This wheel takes up the third of four reductions in a micro servo, 31 : 9, and turns the last pinion. It sits on that pinion's bronze spigot, 2.03 mm across, against the ends of its teeth; take that shoulder as zero, with the spigot pointing down for 1.35 mm, of which the last 0.15 must stay free. The pinion that drives it is 6 mm away, with 9 teeth of module 0.3, 25°, shifted out by 0.3, from 1.45 below the shoulder to 0.05 above. At stall the joint to the spigot carries 48 mN m. Other wheels pass 0.2 above and 1.45 below, and the housing is 10.4 mm across. It runs in grease, 200,000 a year.

The ratio and the 6 mm centres give 31 teeth of module 0.3, shifted in by 0.3 to match the pinion. The tips are 9.66 mm across, inside the 10.4.

At stall the teeth carry 48 mN m / 4.65 mm = 10.3 N round the pitch circle, which makes 10.3 N / cos 25° = 11.4 N square to the flank. The wheel uses the full 1.2 mm that the spigot allows, which keeps this to 9.5 N per mm along the flank; 0.8 mm would raise it to 14. Brass C360 takes that load, and turns and hobs cleanly from bar.

The bore is 2.00 mm on a 2.03 spigot, so a press fit alone holds it. At a friction of 0.12 the joint needs about 58 MPa of grip for the 48 mN m. A small countersink on the shoulder's side keeps the bore's edge clear of the corner there. The teeth are thinned by 0.04 mm, so that scatter in the centres doesn't jam them.

The part in build123d (millimetres):

```python
"""Top wheel, its underside on z = 0; the pinion's shoulder, the brief's zero, lies at z = 1.2."""

from collections import namedtuple
from math import acos, cos, pi, radians, sin, tan
from build123d import *

Gear = namedtuple("Gear", "module teeth pressure_angle shift backlash topping")
MODULE = 0.3
FAST_BACKLASH, OUTPUT_BACKLASH = 0.04, 0.02  # the three fast meshes take up the scatter of the moulded seats; the last one sets the output's play
PINION, WHEEL = Gear(MODULE, 9, 25, 0.3, 0, 0.01), Gear(MODULE, 31, 25, -0.3, OUTPUT_BACKLASH, 0.03)  # the two slow meshes, with flatter flanks for their load
THIRD_WHEEL = WHEEL._replace(backlash=FAST_BACKLASH)
PIN_D = 1
GEAR_CHAMFER = 0.1
Stage = namedtuple("Stage", "wheel pinion z wheel_w seat pinion_w bore")
TOP = Stage(THIRD_WHEEL, PINION, 18.3, 1.2, 2, 5.2, PIN_D)


def tip_d(gear):
    return gear.module * (gear.teeth + 2 + 2 * gear.shift) - 2 * gear.topping


def root_d(gear):
    return gear.module * (gear.teeth - 2.5 + 2 * gear.shift)


def tooth_outline(gear):
    """Involute teeth, the first on +X; each flank is an arc through three points of the involute."""
    alpha, pitch_r = radians(gear.pressure_angle), gear.module * gear.teeth / 2
    base_r, root_r, tip_r = pitch_r * cos(alpha), root_d(gear) / 2, tip_d(gear) / 2
    thickness = gear.module * (pi / 2 + 2 * gear.shift * tan(alpha)) - gear.backlash
    foot_r = base_r if base_r > root_r + 0.01 else root_r

    def flank(r, tooth, side):
        roll = acos(min(base_r / r, 1))
        angle = 2 * pi * tooth / gear.teeth + side * (thickness / (2 * pitch_r) + tan(alpha) - alpha - tan(roll) + roll)
        return r * cos(angle), r * sin(angle)

    with BuildSketch() as outline:
        with BuildLine():
            for k in range(gear.teeth):
                for side in (-1, 1):
                    ThreePointArc(*(flank(r, k, side) for r in (foot_r, (foot_r + tip_r) / 2, tip_r)))
                    if foot_r > root_r:
                        Line(flank(root_r, k, side), flank(foot_r, k, side))
                RadiusArc(flank(tip_r, k, -1), flank(tip_r, k, 1), -tip_r)
                RadiusArc(flank(root_r, k, 1), flank(root_r, k + 1, -1), -root_r)
        make_face()
    return outline.sketch


stage = TOP

with BuildPart() as gear:
    extrude(tooth_outline(stage.wheel), amount=stage.wheel_w)
    with Locations((0, 0, stage.wheel_w)):
        CounterSinkHole(stage.seat / 2, stage.seat / 2 + GEAR_CHAMFER, counter_sink_angle=90)

result = gear.part
```
